Each side of a robot's head has a round ear with a camera in its middle and a ring of lights. Design the ear's cover, 200 a year, one piece for both sides. It drops into a 96 mm hole and rests on a ledge, 4 mm wide, that lies 120 mm from the head's centre plane; the skin is at about 138 mm there. A notch 4.4 mm wide at the bottom of the ledge sets the angle. The camera has a 14.3 mm barrel, 16 long, and a 32 × 20 mm flange, 2 mm thick, with two 2.9 × 9.5 mm thread-forming screws 23 mm apart. The lights come through sixteen 6 mm pipes on a 72 mm circle, which rise from one ring of 87.6 mm outer diameter. It should look like a perforated ear, match the painted head and come off for service.

Sixteen pipes on one ring have to enter together. Their holes are therefore 7 mm, half a millimetre clear all round, and an 88 mm bore behind them centres the ring instead.

The disc is 95.6 mm across and follows the head's skin at its rim, which stands on the ledge and can be taped there for removal. Inside the lights it domes 4 mm outward, so the camera's lens ends about level with its top. The camera screws to a seat 125.5 mm from the centre plane, into two 2.2 mm pilots. A 4 mm key in the ledge's notch keeps the picture upright.

Four rings of holes, shrinking from 2.8 to 1.7 mm toward the lights, make the perforated look. The wall is 2.5 mm. Dome, seat and 72 small holes in one piece suit nylon powder printing, and paint matches it to the head.

The model, in CadQuery:

```python
"""Ear disc."""

import math
import cadquery as cq

TAPPING_PILOT = (2.2, 9)
BOND, FIT = 0.1, 0.2  # adhesive gap on a face, and round a printed or laser-cut insert
FAR = 400  # reach of cutting tools past the covers
HEAD = ((1150, 20, 18), (1155, 69, 63), (1180, 119, 109), (1235, 138, 127), (1297, 135, 123), (1346, 123, 112), (1382, 97, 88), (1399, 64, 59), (1407, 20, 18))
FULLNESS = 0.072  # the plan's corners stand this much outside an ellipse
EAR_Z, EAR_D, EAR_SEAT_X, EAR_WALL = 1271, 96, 120, 2.5
EAR_DOME, EAR_DOME_R, EAR_CAMERA_X = 4, 86, 125.5  # the grille stands so far out of the skin
EAR_HOLES = ((12, 12, 2.8), (17, 16, 2.5), (22, 20, 2.1), (27, 24, 1.7))  # radius, count and hole of each ring
EAR_LIGHT_R = 36
EAR_LIGHT_COUNT = 16
EAR_LIGHT_HOLE = 7
EAR_BORE = 88
EAR_KEY = 4
CAMERA_D = 14.3
CAMERA_FLANGE = (32, 20)
CAMERA_BOLTS = 23


def oval(z, a, b, inset):
    points = []
    for k in range(17):
        t = math.radians(90 + 22.5 * k)
        full = 1 + FULLNESS * abs(math.sin(2 * t)) ** 2.2
        points.append(cq.Vector((a * full - inset) * math.cos(t), (b * full - inset) * math.sin(t), z))
    way = cq.Vector((inset - a) * math.pi / 8, 0, 0)
    edge = cq.Edge.makeSpline(points, tangents=[way, way], parameters=list(range(17)), scale=False)
    return cq.Wire.assembleEdges([edge])


def egg(depth=0.0):
    """The head as one solid, or what lies deeper than depth under its skin."""
    meridian, sections = cq.Edge.makeSpline([cq.Vector(a, b, z) for z, a, b in HEAD]), []
    for k in range(25):
        point, way = meridian.positionAt(k / 24), meridian.tangentAt(k / 24)
        slope = math.atan2((way.x + way.y) / 2, way.z)
        sections.append(oval(point.z + depth * math.sin(slope), point.x, point.y, depth * math.cos(slope)))
    return cq.Solid.makeLoft(sections)


def on_skin(head):
    """The point on the skin at the middle of the ear, and the outward normal there."""
    skin = max(head.Faces(), key=lambda f: f.Area())
    line = cq.Edge.makeLine(cq.Vector(0, 0, EAR_Z), cq.Vector(FAR, 0, EAR_Z))
    point = max((v.Center() for v in line.intersect(head).Vertices()), key=lambda p: p.x)
    return point, skin.normalAt(point)


def ear(x=0.0):
    """A workplane across the ear's axis, facing outward."""
    return cq.Workplane("YZ", origin=(x, 0, EAR_Z))


def rod(diameter, start, end):
    return ear(start).circle(diameter / 2).extrude(end - start)


head = egg()
skin_point, skin_normal = on_skin(head)
dome_centre = skin_point + skin_normal * (EAR_DOME - EAR_DOME_R)


def ear_dome(depth):
    """The domed grille inside the ring of lights, or what lies deeper than depth under it."""
    return (
        cq.Workplane("YX", origin=dome_centre.toTuple())
        .sphere(EAR_DOME_R - depth)
        .intersect(rod(2 * EAR_LIGHT_R, EAR_CAMERA_X, 150))
    )


hollow = (
    rod(EAR_BORE, 100, 150)
    .intersect(cq.Workplane(obj=egg(EAR_WALL)))
    .union(ear_dome(EAR_WALL))
    .cut(rod(CAMERA_D + 5, EAR_CAMERA_X, 150))
)

disc = (
    rod(EAR_D - 2 * FIT, EAR_SEAT_X + BOND, 150)
    .intersect(cq.Workplane(obj=head))
    .union(ear_dome(0))
    .cut(hollow)
)

for radius, count, diameter in EAR_HOLES:
    disc = disc.cut(ear().polarArray(radius, 180 / count, 360, count).circle(diameter / 2).extrude(FAR))

# the camera's seat
seat = ear(EAR_CAMERA_X).rect(CAMERA_FLANGE[0], 8).extrude(TAPPING_PILOT[1] + 1.4).edges("|X").fillet(2)
disc = disc.union(seat).cut(rod(CAMERA_D + 2 * FIT, 0, FAR))
disc = disc.cut(
    ear(EAR_CAMERA_X)
    .pushPoints([(CAMERA_BOLTS / 2, 0), (-CAMERA_BOLTS / 2, 0)])
    .circle(TAPPING_PILOT[0] / 2)
    .extrude(TAPPING_PILOT[1])
)

# keeps the camera upright
key = (
    ear(EAR_SEAT_X + BOND)
    .center(0, 2 - EAR_D / 2)
    .rect(EAR_KEY, 3)
    .extrude(-2.5)
    .edges("|X")
    .fillet(0.5)
)
disc = disc.union(key)

lights = ear().polarArray(EAR_LIGHT_R, 0, 360, EAR_LIGHT_COUNT).circle(EAR_LIGHT_HOLE / 2).extrude(FAR)
result = disc.cut(lights)
```
